Two castors a year need a top plate that joins a bought steel swivel to the two side plates of the wheel's fork. Datum: the swivel's axis at the underside of its turning race; x forward, z up.

The race's underside is flat, 72 mm in diameter, and a 40 mm steel spigot stands 10 mm below it. The side plates are steel, 4.76 mm thick, with outer faces 76 mm apart; they run from x -58 to +42 and hang below this piece. The wheel's axle is 170 mm behind the axis and 351 mm down.

The worst load is a stone: 580 N rearward at the axle, on top of 230 N of weight upward, which together make 243 N m here. Mud and water reach the joint.

The swivel and side plates are steel, so S355 plate can be welded to both without bolts in the way of the tyre. At 4.76 mm it leaves 5 mm of spigot below it for a fillet weld.

The plate is 100 mm long, like the side plates, and 71.2 mm wide. That width ends over the middle of each side plate's edge: the crown rests on half the edge, and the other half leaves a corner for the weld. The 40.4 mm hole centres it on the spigot.

The race's flat face backs the plate. The 243 N m then becomes a push at the race's rim and a pull at the far side of the spigot's weld, 56 mm apart: about 4.3 kN. The weak spot is the 15.4 mm strip on each side of the hole, which I want load-tested before field use. It is laser-cut, and painted after welding.

The part in build123d (millimetres):

```python
"""Yoke crown. It laps half of each cheek for a corner weld, and goes over the swivel's spigot.

Origin: on the swivel's axis, at the crown's underside; the brief's datum is its top face, at z = 4.76.
"""

from build123d import *

PLATE = 4.76
THICK_PLY = 12
CASTOR_HUB_W = 100
SWIVEL_SPIGOT = 40
YOKE_ENDS = (-58, 42)
YOKE_HALF = CASTOR_HUB_W / 2 - THICK_PLY
TAB_PLAY = 0.4


def block(x0, x1, y0, y1, z0, z1, mode=Mode.ADD):
    with Locations(((x0 + x1) / 2, (y0 + y1) / 2, (z0 + z1) / 2)):
        Box(abs(x1 - x0), abs(y1 - y0), abs(z1 - z0), mode=mode)


with BuildPart() as crown:
    block(*YOKE_ENDS, PLATE / 2 - YOKE_HALF, YOKE_HALF - PLATE / 2, 0, PLATE)
    Hole((SWIVEL_SPIGOT + TAB_PLAY) / 2)

result = crown.part
```
